Four steel M12 rods run upright between the high-voltage coils of our transformer. They draw the top clamps down and so press the coils. The rods are earthed, and the nearest coil face is only 30 mm from a rod's surface. We want solid insulation round each rod as well as the oil.

Measured from the lower clamp's upper face:
- The upper clamp's underside is at 600. As the coils dry and shrink it may come down by 6.
- The coils reach from 50 to 550.
- Two of the four rods also pass through wooden lead supports, which lie on the lower clamp and have holes of 19.5.

The rods' whole pull has to reach the coils. The coils are tested with 75 kV impulses. The parts are oven-dried, then stand in oil at up to 100 °C. Quantity: 1600 a year.

The sleeve insulates an earthed rod and must never act as a strut between the clamps.

Kraft paper wound on a mandrel suits this. It soaks up oil, stands the drying oven, and gives a long thin tube without a seam.

The bore is 12.2, which slides over an M12 rod. The outside is 19, so there are 3.4 mm of paper all round, and the sleeve still enters the 19.5 holes of the lead supports.

The length matters most. The clamps are 600 apart and may close to 594. At 592 the sleeve stays 2 mm short even then. A 600 mm sleeve would take up part of the rods' pull as soon as the coils shrank, and leave them loose.

Standing on the lower clamp, it ends 42 mm above the coils' top. The bare piece of rod is therefore next to the clamp, which is earthed too.

The part in build123d (millimetres):

```python
"""Tie sleeve. Stops short of the top clamp, so that the rod's whole pull goes through the coils."""

from build123d import *

WINDOW_H = 530
PACKETS = [(170, 45), (160, 73), (140, 106), (120, 128), (90, 151), (60, 165)]  # strip width, stack over it
YOKE_H = PACKETS[0][0]
YOKE_OFF = (WINDOW_H + YOKE_H) / 2
CLAMP_H = 100
CLAMP_IN = YOKE_OFF - CLAMP_H / 2
TIE_SLEEVE_D = 19
SLEEVE_BORE = 12.2
TAKE_UP = 6  # the tie rods can draw the top clamps down this far as the coils dry
outer = TIE_SLEEVE_D
bore = SLEEVE_BORE
height = 2 * CLAMP_IN - TAKE_UP - 2

with BuildPart() as part:
    with BuildSketch():
        Circle(outer / 2)
        Circle(bore / 2, mode=Mode.SUBTRACT)
    extrude(amount=height)

result = part.part
```
